A knob moves a microscope's slide carriage sideways through a pinion; this is the rack that the pinion drives. It hangs under the carriage.

Requirements, with x along the travel from the pinion's axis at the zero position and y from the pitch line toward the pinion:
- Pinion: steel, module 0.5, 16 teeth, 20° right-hand helix, 3 mm wide, axis at y = 4.26, top face 0.2 mm below the carriage.
- The pinion works from x = -20 to x = 56 on the rack.
- Carriage: flat underside with 2.4 mm screw holes at x = -19.5 and 54.5, y = -3.74. The screws come from above.
- The rack runs in a groove 3.3 mm deep below the carriage, from y = 1.4 to y = -6.6.
- Load: 0.2 N m on the pinion when a pupil turns the knob against its stop.
- Hand-warm, damp air and ethanol wipes.
- 5,000 a year.

The stop load sets the strength: 200 / 4.26 = 47 N on a tooth. With 2.8 mm of face in mesh at module 0.5 that is about 47 / (2.8 x 0.5 x 0.35) = 96 MPa, which brass carries. Brass bar also mills cleanly and runs well against steel. Nickel plating keeps damp and ethanol from staining it.

The bar is 3 mm thick, which leaves 0.3 mm under it in the groove, and it extends 6 mm behind the pitch line. That gives the two M2 threads metal all round and still clears the groove's wall by 0.6 mm.

Teeth lean 20° to match the pinion, and the gaps between them are cut 0.04 mm over their nominal width for backlash. Their pitch along the bar is 1.67 mm, so 50 gaps run from -23.4 to 58.5 mm, at least 2.5 mm beyond the pinion's axis at each end of travel. The bar, from -26 to 61, is long enough to hold them all.

The part in CadQuery (millimetres):

```python
"""Cross rack."""

from math import cos, pi, radians, tan
import cadquery as cq

BACKLASH = 0.04
CONTROL_X, CONTROL_Y = 57.5, -56.5
MODULE, TEETH, HELIX = 0.5, 16, 20
CROSS_RACK_SCREWS = (-76, -2)
CROSS_SCREW_X = 65.5
SCREW_D = 2

CROSS_LINE = CONTROL_X + MODULE * TEETH / 2 / cos(radians(HELIX))
START, END = -26, 61
FIRST, LAST = -14, 35
HEIGHT, WIDTH = 6, 3


def rack_gaps(m, helix, first, last, width):
    """Tooth gaps along x, the pitch line at y = 0 and the teeth toward +y."""
    stretch, skew = 1 / cos(radians(helix)), width * tan(radians(helix))

    def half(y):
        return (pi * m / 4 + BACKLASH / 2 + y * tan(radians(20))) * stretch

    corners = [(s * half(y), y) for s, y in ((-1, -1.25 * m), (1, -1.25 * m), (1, 1.2 * m), (-1, 1.2 * m))]
    outline = cq.Workplane("XY").polyline(corners).close().val()
    gap = cq.Solid.extrudeLinear(outline, [], cq.Vector(skew, 0, width))
    return cq.Compound.makeCompound(
        [gap.translate(cq.Vector(k * pi * m * stretch - skew / 2, 0, 0)) for k in range(first, last + 1)]
    )


result = (
    cq.Workplane("XY")
    .box(END - START, HEIGHT + MODULE, WIDTH, centered=False)
    .translate((START, -HEIGHT, 0))
    .cut(rack_gaps(MODULE, HELIX, FIRST, LAST, WIDTH))
    .copyWorkplane(cq.Workplane("XY", origin=(0, 0, WIDTH)))
    .pushPoints([(y - CONTROL_Y, CROSS_LINE - CROSS_SCREW_X) for y in CROSS_RACK_SCREWS])
    .hole(SCREW_D)
)
```
